- Connects a nodding servo to the plate that carries a 570 g tablet, the robot's face.
- Datum: the nodding axis, at the servo's middle.
- Servo: 40.5 mm thick along the axis, 34.6 mm fore and aft, top at 26.5 mm. On both faces, M2.5 threads 13.5 mm ahead and behind at 22.5 mm up. Sockets on one face at 23 mm up must take their plugs from outside.
- The yoke round the servo stands 24 mm from the middle at its nearest. Horn and yoke need the space up to 14 mm above the axis.
- Tablet plate: its back lies 22.5 mm ahead of the axis. M2.5 screws enter from the front, 9 mm left and right at 65 and 125 mm up.
- A visitor may push the tablet's top edge, 197 mm up, with 10 N.
- 2 a year.

The servo offers threads on two opposite faces and the tablet needs a flat front, so a U fits both: two cheeks on the servo and a web facing forward. It is folded from 1.5 mm 5052 sheet, 43.5 mm over the cheeks. With 1.4 mm screw heads it reaches 23.2 mm from the middle, inside the yoke's 24 mm.

It starts 17.5 mm up, above horn and yoke, and ends at 135 mm, 10 mm past the top screws. A push on the tablet bends it most at the servo, so the cheeks are 39.8 mm deep there and taper to 10 mm at the top. A triangular opening lightens each.

Each cheek has a 19 x 7 mm window for the plugs, so either may lie on the socket side. The web has four 4.2 mm holes for press nuts, since 1.5 mm is too thin to tap, and a 20 x 36 mm window between them.

CAD program (CadQuery, mm):

```python
"""Head bracket. Stands on the neck's pitch axis, z up; its web faces forward."""

import cadquery as cq

THIN = 1.5
FREE25 = 2.8
CLINCH_HOLE = 4.2
SERVO_W = 34.6
SERVO_H = 40.5
CASE_X = 13.5
CASE_FAR = -22.5
FAR_HOLES = [(-CASE_X, CASE_FAR), (CASE_X, CASE_FAR)]
SOCKET_X, SOCKET_Y, SOCKET = 5, 23, (8, 5, 5)   # two keyed bus sockets in the back, each with a notch to the far end for its lead
CHEEK_START = 17.5
HEAD_WEB, HEAD_TOP = 22.5, 135
HEAD_SCREWS = [(x, z) for x in (-9, 9) for z in (65, 125)]
FRONT = "XZ"                                # sketch x, y are x, z
SIDE = "YZ"                                 # sketch x, y are y, z
THROUGH = 400


def rounded(*corners):
    """A prism across the piece, its side outline through (y, z) or (y, z, radius)."""
    prism = cq.Workplane(SIDE).polyline([c[:2] for c in corners]).close().extrude(THROUGH, both=True)
    for y, z, radius in (c for c in corners if len(c) == 3):
        prism = prism.edges(cq.selectors.NearestToPointSelector((0, y, z))).fillet(radius)
    return prism


def channel(width, web, tip, t):
    """A U of this outside width: its web's outside at y = web, its legs' ends at y = tip."""
    height = HEAD_TOP - CHEEK_START
    outside = (
        cq.Workplane("XY", origin=(0, web, CHEEK_START))
        .box(width, tip - web, height, centered=(True, False, False))
        .edges("|Z and <Y").fillet(2 * t)
    )
    inside = (
        cq.Workplane("XY", origin=(0, web + t, CHEEK_START))
        .box(width - 2 * t, tip - web - t, height, centered=(True, False, False))
        .edges("|Z and <Y").fillet(t)
    )
    return outside.cut(inside)


def holes(plane, d, spots):
    return cq.Workplane(plane).pushPoints(spots).circle(d / 2).extrude(THROUGH, both=True)


# The way to a servo's two sockets.
plug_window = (
    cq.Workplane("XY", origin=(0, 0, SOCKET_Y))
    .box(THROUGH, 2 * SOCKET_X + SOCKET[0] + 1, SOCKET[1] + 2 + 18 if False else SOCKET[1] + 2)
    .edges("|X").fillet(1)
)
web_window = cq.Workplane("XY", origin=(0, 0, 95)).box(20, THROUGH, 36).edges("|Y").fillet(5)

back = SERVO_W / 2
result = (
    channel(SERVO_H + 2 * THIN, -HEAD_WEB, back, THIN)
    .intersect(rounded((-HEAD_WEB, CHEEK_START), (back, CHEEK_START, 2), (back, 34, 6), (10 - HEAD_WEB, HEAD_TOP, 3), (-HEAD_WEB, HEAD_TOP)))
    .cut(holes(SIDE, FREE25, [(x, -y) for x, y in FAR_HOLES]))
    .cut(plug_window)
    .cut(rounded((-12, 42, 3), (8, 42, 3), (-12, 108, 2)))
    .cut(holes(FRONT, CLINCH_HOLE, HEAD_SCREWS))
    .cut(web_window)
)
```
